Each forearm cover of a toy robot hand has an inner rib on either side of its centre panel. All positions run up the rib from its lowest pin. Snap pins with 4.8 mm shanks pass sideways through it at 0, 16 and 48 mm on the right-hand side and at 0, 16 and 24 mm on the left. On both sides a stud with a pin shank plugs into its front at 40 mm to hold a piece of trim, whose seat is 4 mm in front of the pins' axes. Sideways there is 8 mm of room. If someone lifts the whole hand by the cover, one rib may carry 12 N at its end. At 120,000 a year, one shape should serve both sides, and a child shouldn't be able to fit it upside down.

Seven places at 8 mm pitch cover the 48 mm, in a bar 55.4 mm long, 7.4 mm wide and 7.8 mm thick. The sideways holes are needed at 0, 16, 24 and 48 mm and the front one at 40 mm. Adding a sideways hole at 32 mm and a front one at 8 mm makes the pattern symmetrical, so the rib fits either side and either end up.

With 12 N at the end, the bending at the 16 mm pin is 12 x 32 = 384 N mm. The section through that hole has a modulus of about 47 mm³, which gives 8 MPa; ABS yields near 40.

The mould parts in mid-thickness. The sideways holes open with it, and slides form the two front holes.

CAD program (CadQuery, mm):

```python
"""Cross beam 7."""

import cadquery as cq

U = 8.0  # grid pitch
BEAM_W = 7.4
BEAM_T = 7.8
HOLE_D, RECESS_D, RECESS_H = 4.9, 6.0, 0.7
SEAM = 0.1
LEAD_IN = 0.4
DRAFT = 0.7


def pin_hole(thick=BEAM_T):
    """What a pin hole takes out: the bore, and a recess for the collar at each end."""
    land, out = thick / 2 - RECESS_H, thick / 2 + SEAM / 2
    side = [(HOLE_D / 2, land - LEAD_IN / 2), (HOLE_D / 2 + LEAD_IN / 2, land), (RECESS_D / 2 - SEAM / 2, land), (RECESS_D / 2, out)]
    outline = [(0, -out), *[(r, -z) for r, z in reversed(side)], *side, (0, out)]
    return cq.Workplane("XZ").polyline(outline).close().revolve(360, (0, 0, 0), (0, 1, 0))


def slab(length, width, thick):
    """A round-ended outline thickened both ways, with draft from the parting in its middle."""
    return (
        cq.Workplane("XY")
        .center(length / 2, 0)
        .slot2D(length + width, width)
        .extrude(thick / 2, taper=DRAFT)
        .mirror("XY", union=True)
    )


# One letter a hole: o round, through the thickness; v round, through the width
pattern = "ovooovo"
thick = BEAM_T
width = BEAM_W

length = (len(pattern) - 1) * U
tool = {"o": pin_hole(thick), "v": pin_hole().rotate((0, 0, 0), (1, 0, 0), 90)}

part = slab(length, width, thick)
for k, kind in enumerate(pattern):
    part = part.cut(tool[kind].translate((k * U, 0, 0)))

result = part
```
